Under a power unit's main circuit board, live solder joints and contacts face the bare steel chassis floor. Provide a barrier between them, fitted after the board.
- Datum: the housing's supply-side edge, its centreline and the chassis floor, in mm.
- The housing stands on four inward feet, 1 thick and 10 wide, centred 13.5 and 79.5 behind the datum. Their flat tops run from 41.2 to 42.8 off the centreline.
- The lowest live contacts are 2.8 above the floor, starting 8 behind the datum.
- A socket body, 1.0 above the floor, fills the space ahead of 8.
- The board ends at 117; the housing is 88 wide inside.
- It must be flame-retardant and stay put when the unit is lifted out.
- Yearly need: 20,000.

The feet are the only fixed surfaces below the board, so the barrier is a flat sheet stuck on top of them. It is flame-retardant polycarbonate, 0.4 thick, cut on a steel-rule die. Its top lies 1.4 above the floor, which leaves 1.4 to the lowest contacts.

At 108 x 85 it runs from 8.3, just behind the socket body, to 116.3, so it covers nearly all of the live underside. It overlaps each foot by 1.3 and stops 0.3 short of the foot's bend, so it lies flat. If the middle sags, it comes to rest on the chassis floor, away from the contacts.

The price of this is a small glued area, 4 x 10 x 1.3 = 52 mm². The sheet weighs only about 4 g, but the bond needs a heat and peel test.

The model, in FreeCAD:

```python
"""Floor liner. z = 0 is its underside, which lies 1 above the chassis floor."""

import FreeCAD as App
import Part
from FreeCAD import Vector

CLEAR = 3.2
FLOOR_CUT = ((108, 85), (62.3, 0), [], 0.4)  # lies on the feet, between the live underside and the host's floor


def die_cut(size, middle, holes, thickness):
    """A rectangle of film with clearance holes."""
    corner = Vector(middle[0] - size[0] / 2, middle[1] - size[1] / 2, 0)
    film = Part.makeBox(size[0], size[1], thickness, corner)
    upright = [e for e in film.Edges if abs(e.tangentAt(e.FirstParameter).z) > 0.99]
    film = film.makeFillet(1, upright)
    if holes:
        drills = [Part.makeCylinder(CLEAR / 2, thickness, Vector(x, y, 0)) for x, y in holes]
        film = film.cut(drills)
    return film


result = die_cut(*FLOOR_CUT)
Part.show(result)
```
